- Job: keeps a toothed belt from walking off the lower, open end of a driven pulley in a robot's base.
- Datum: the pulley's axis and its lower end face.
- Pulley: 45 teeth, 70.5 mm over the tips, 46 mm bore. Six M3 button-head screws on a 52 mm circle pass up through it into the shaft; they also hold this part.
- Belt: 25 mm wide on a 27 mm toothed face; its back runs at 73.9 mm diameter.
- A cable bundle, 28 mm across, passes through the centre and doesn't spin with the pulley.
- Room: a fixed plate lies 4.5 mm below the end face. A 47.4 mm wheel turns at the same level, 62.3 mm away.
- Speed up to 3,000 rpm; only the belt's light side push.
- Dry, closed housing. 600 a year.

A flat disc is enough, because the belt only leans on it. It is laser cut from 1.5 mm 5052-H32 sheet and deburred.

The height decides the thickness. The fixed plate is 4.5 mm away and an M3 button head takes 1.65 mm, so 1.5 mm of sheet leaves 1.35 mm under the heads.

The outside is 74.4 mm, just past the belt's back at 73.9 mm. The neighbouring wheel limits it: 62.3 − 23.7 − 37.2 leaves a gap of 1.4 mm.

The 44 mm bore is 2 mm smaller than the pulley's. That leaves 2.3 mm of metal inside each 3.4 mm screw hole and supports the whole head, and the cable bundle still has 8 mm all round.

CAD program (CadQuery, mm):

```python
"""Pulley flange. The lower flange of the J1 input pulley, which hangs under its reducer."""

import math
import cadquery as cq

CLEARANCE = {3: 3.4, 4: 4.5, 5: 5.5, 6: 6.6}  # ISO 273 medium
BORE = 46
PULLEY_PCD = 52
BELT_PITCH = 5
PITCH_LINE = 0.57
PULLEY_FLANGE = 1.5
PULLEY_RIM = 2
DRIVEN = 45


def tip_radius(teeth):
    return round(teeth * BELT_PITCH / math.tau - PITCH_LINE, 2)


def flange_radius(teeth):
    return round(tip_radius(teeth) + PULLEY_RIM, 1)


result = (
    cq.Workplane("XY")
    .circle(flange_radius(DRIVEN))
    .circle((BORE - 2) / 2)
    .polarArray(PULLEY_PCD / 2, 0, 360, 6)
    .circle(CLEARANCE[3] / 2)
    .extrude(PULLEY_FLANGE)
)
```
